- Closes a slot in the front or rear of a laser cutter, through which long stock is fed when the flap lies open.
- The slot is 750 wide and 100 high. Datum: its lower edge, and the machine's outside face.
- Pivots: 8 mm shoulder screws at both ends, 23.5 above the datum and 9 behind the face. The flap folds outward until level.
- At each end a fixed stop stands 15 behind the face. When the flap is level, the same stop meets its heel 6 above the pivot axis.
- Two quarter-turn locks, 490 apart and 38 above the datum; body 19 across with flats at 16.
- 100 N may be leaned on the open edge, which puts about 320 N on each stop.
- 600 a year.

The flap's end has to work as a stop face in two positions, so I let the flange depth do it. With the pivot 9 behind the face, a 15 mm flange ends 6 beyond the axis. Shut, that edge meets the stop at 15; open, it meets it 6 above the pivot. No extra stop parts are needed on the flap.

The pan is 746 x 94.5, with 2 mm gaps at the sides and top. Below, 3.5 is left because the heel swings down as the flap turns. The four flanges stiffen a long, narrow sheet that would otherwise twist between its locks.

At 1.2 thick, the end flange bears on the stop over about 11 mm: 320 / (1.2 x 11) = 24 MPa, far below yield. The bare sheet weighs about 0.9 kg.

DC01 is laser-cut with 8.3 pivot holes and two lock holes with flats, then folded and powder coated. Nothing is welded to it.

The part in build123d (millimetres):

```python
"""Flap. Its face lies on z = 0 and y is up, from the flap's own lower edge, which is 3.5 above the slot's."""

from build123d import *

SKIN = 1.2
LEFT_X, RIGHT_X = 150, 900  # the slot's two ends
OPENING = RIGHT_X - LEFT_X
FLANGE = 15
GAP = 2
HEEL = 3.5
FLAP_Z = (638, 738)
PIVOT_IN = 20
PIVOT_DEEP = 9
PIVOT_HOLE = 8.3
LOCK_PITCH = 490
LOCK_D = 19
LOCK_FLATS = 16
FLAP_LOCK_Z = 676
DOWN = (Align.CENTER, Align.CENTER, Align.MAX)


def grid(dx, dy, at=(0, 0)):
    """The corners of a rectangle, or a pair of points if one side is 0."""
    return sorted({(at[0] + i * dx / 2, at[1] + j * dy / 2) for i in (-1, 1) for j in (-1, 1)})


def drill(d, points, on=Location(), depth=None, tip=False):
    """Holes into the face `on` of the part being built: through, or so deep."""
    with Locations(*[on * Pos(*p) for p in points]):
        if depth is None:
            Hole(d / 2)
        else:
            Cylinder(d / 2, depth, align=DOWN, mode=Mode.SUBTRACT)
        if tip:
            with Locations((0, 0, -depth)):
                Cone(0, d / 2, 0.3 * d, align=DOWN, mode=Mode.SUBTRACT)


def outline(points, radii=()):
    """A polygon, with a radius at each corner that has one."""
    turn = sum(a[0] * b[1] - a[1] * b[0] for a, b in zip(points, [*points[1:], points[0]]))
    with BuildSketch() as shape:
        Polygon(*(points if turn > 0 else points[::-1]), align=None)
        for point, radius in zip(points, radii):
            if radius:
                fillet(shape.vertices().sort_by_distance((*point, 0))[0], radius)
    return shape.sketch


def folded(points, t):
    """The section of a sheet that lies to the left of a line of corners; a third number is a rolled corner's outer radius."""
    line = [Vector(*p[:2]) for p in points]
    ways = [(b - a).normalized() for a, b in zip(line, line[1:])]
    near, far = [], []
    for point, at, a, b in zip(points, line, [ways[0], *ways], [*ways, ways[-1]]):
        across = at + Vector(-a.Y - b.Y, a.X + b.X) * (t / (1 + a.dot(b)))
        outer, turn = point[2] if len(point) > 2 else 2 * t, a.cross(b).Z
        radii = (0, 0) if abs(turn) < 1e-9 else (outer, outer - t) if turn > 0 else (outer - t, outer)
        near.append(((at.X, at.Y), radii[0]))
        far.append(((across.X, across.Y), radii[1]))
    return outline(*zip(*near, *far[::-1]))


def lock_holes(points, on=Location()):
    """Cam lock cut-outs, with two flats."""
    with BuildSketch() as holes:
        with Locations(*points):
            Circle(LOCK_D / 2 + 0.15)
            Rectangle(LOCK_FLATS + 0.3, LOCK_D + 1, mode=Mode.INTERSECT)
    extrude(on * holes.sketch, amount=-SKIN, mode=Mode.SUBTRACT)


FLAP = (OPENING - 2 * GAP, FLAP_Z[1] - FLAP_Z[0] - GAP - HEEL)
FLAP_LOCKS = grid(LOCK_PITCH, 0, (0, FLAP_LOCK_Z - FLAP_Z[0] - HEEL))
RELIEF = 2 * SKIN + 0.3


def pan(width, height, flange):
    """A sheet with four flanges: its face on z = 0, one long edge along x."""
    with BuildPart() as sheet:
        extrude(Plane.YZ * folded([(height, -flange), (height, 0), (0, 0), (0, -flange)], SKIN), amount=width / 2 - RELIEF, both=True)
        ends = folded([(width / 2, -flange), (width / 2, 0), (-width / 2, 0), (-width / 2, -flange)], SKIN)
        extrude(Plane.XZ.offset(-RELIEF) * ends, amount=2 * RELIEF - height)
    return sheet.part


def door_pan(width, height):
    """It turns about pivots in its end flanges, near the lower edge."""
    with BuildPart() as door:
        add(pan(width, height, FLANGE))
        drill(PIVOT_HOLE, [(PIVOT_IN, -PIVOT_DEEP)], Plane.YZ.location)
    return door.part


with BuildPart() as flap:
    add(door_pan(*FLAP))
    lock_holes(FLAP_LOCKS)

result = flap.part
```
